We need 210 a year of one pin that serves all the small joints on a bin tipping line, 14 on each.

In ten places it holds a cylinder eye, 25 mm wide with a 20 mm self-lubricating bore. In four it carries a swinging steel finger 25 mm thick. Either sits between two 10 mm lugs bored 20 mm, which measure 46 mm over their outsides at the cylinders and 47 mm at the fingers.

Take the outer lug's outside face as datum. A 6 mm keeper plate lies on that face, with its straight edge 7.1 mm from the pin's axis, and must stop the pin turning or sliding. The pin goes in and out from this side. The largest load is 15 kN across the eye, with slow swinging under load.

In double shear 15 kN gives only 24 MPa. Bending matters more: half the load acts on a lever of about 11.8 mm between lug and eye, so 89 Nm on 778 mm³, or 114 MPa. The surface also has to last under slow swinging, so the pin is 42CrMo4, turned, induction hardened and ground to 19.94 mm for an easy fit in 20 mm bores.

It is 64 mm long. The inner end passes the lugs by 2 mm at the cylinders and 1 mm at the fingers, so one length serves both. The outer end stands 16 mm proud.

The keeper's slot is 6.4 mm wide, with its floor 7 mm from the axis, and leaves almost 10 mm of solid pin beyond it to grip when pulling. Both ends have 1.5 mm chamfers to find the second lug. A centre hole in the inner end supports the pin for machining.

The part in build123d (millimetres):

```python
"""Clevis pin."""

from functools import cache
from build123d import *

Y = Vector(0, 1, 0)
CLAMP_STROKE = 250
KEEPER_T = 6
PIN_TAIL = 16
PIN_PLAY = 0.06
CENTRE_D, CENTRE_DEPTH = 4.6, 4  # 60 degree centre hole in long turned pieces
CLAMP_RAM = (40, 50, 22, CLAMP_STROKE, 505, 20, 25)
LUG_T = 10


def outline(corners, plane=Plane.XY):
    """A sketch through corners (x, y), or (x, y, radius) where one is rounded."""
    with BuildSketch(plane) as sketch:
        Polygon(*[corner[:2] for corner in corners], align=None)
        for x, y, radius in (corner for corner in corners if len(corner) == 3):
            fillet(sketch.vertices().sort_by_distance((x, y, 0))[0], radius)
    return sketch.sketch


def rounds(circles, plane=Plane.XY):
    """A sketch of circles (x, y, diameter)."""
    with BuildSketch(plane) as sketch:
        for x, y, diameter in circles:
            with Locations((x, y)):
                Circle(diameter / 2)
    return sketch.sketch


def lathe_view(profile):
    """The half section through (diameter, z), for revolving about z."""
    return outline([(diameter / 2, z) for diameter, z in profile], Plane.XZ)


def journal(diameter, length, edge):
    """The profile of a round from z = 0 to length, chamfered at each end."""
    return [(diameter - 2 * edge, 0), (diameter, edge), (diameter, length - edge), (diameter - 2 * edge, length)]


def block(x, y, z):
    """The sketch and height of a box between the pairs x, y and z, to be passed to extrude."""
    return outline([(x[0], y[0]), (x[1], y[0]), (x[1], y[1]), (x[0], y[1])], Plane.XY.offset(z[0])), z[1] - z[0]


def clevis_grip(ram, cheek):
    return ram[6] + 1 + 2 * cheek


def keeper_depth(diameter):
    """From the pin's axis to the floor of its keeper slot."""
    return round(diameter / 3)


def kept_pin(diameter, length, grease_depth=0):
    """Inner end at z = 0, and the outer lug's outside face at z = length - PIN_TAIL; the keeper's slot is on the -y side near the outer end. A grease way is cut only if grease_depth is given."""
    with BuildPart() as pin:
        revolve(lathe_view([(0, CENTRE_DEPTH), (CENTRE_D, 0), *journal(diameter - PIN_PLAY, length, 1.5), (0, length)]), Axis.Z)
        extrude(*block((-diameter, diameter), (-diameter, -keeper_depth(diameter)), (length - PIN_TAIL - 0.2, length - PIN_TAIL + KEEPER_T + 0.2)), mode=Mode.SUBTRACT)
        if grease_depth:
            revolve(lathe_view([(0, 0), (8, 0), (8, 10), (7, 10), (7, grease_depth + 5), (0, grease_depth + 7.1)]), Axis.Z, mode=Mode.SUBTRACT)
            extrude(rounds([(0, grease_depth, 4)], Plane.XZ), diameter, dir=Y, mode=Mode.SUBTRACT)
    return pin.part


@cache
def make_clevis_pin():
    return kept_pin(CLAMP_RAM[5], clevis_grip(CLAMP_RAM, LUG_T) + PIN_TAIL + 2)


result = make_clevis_pin()
```
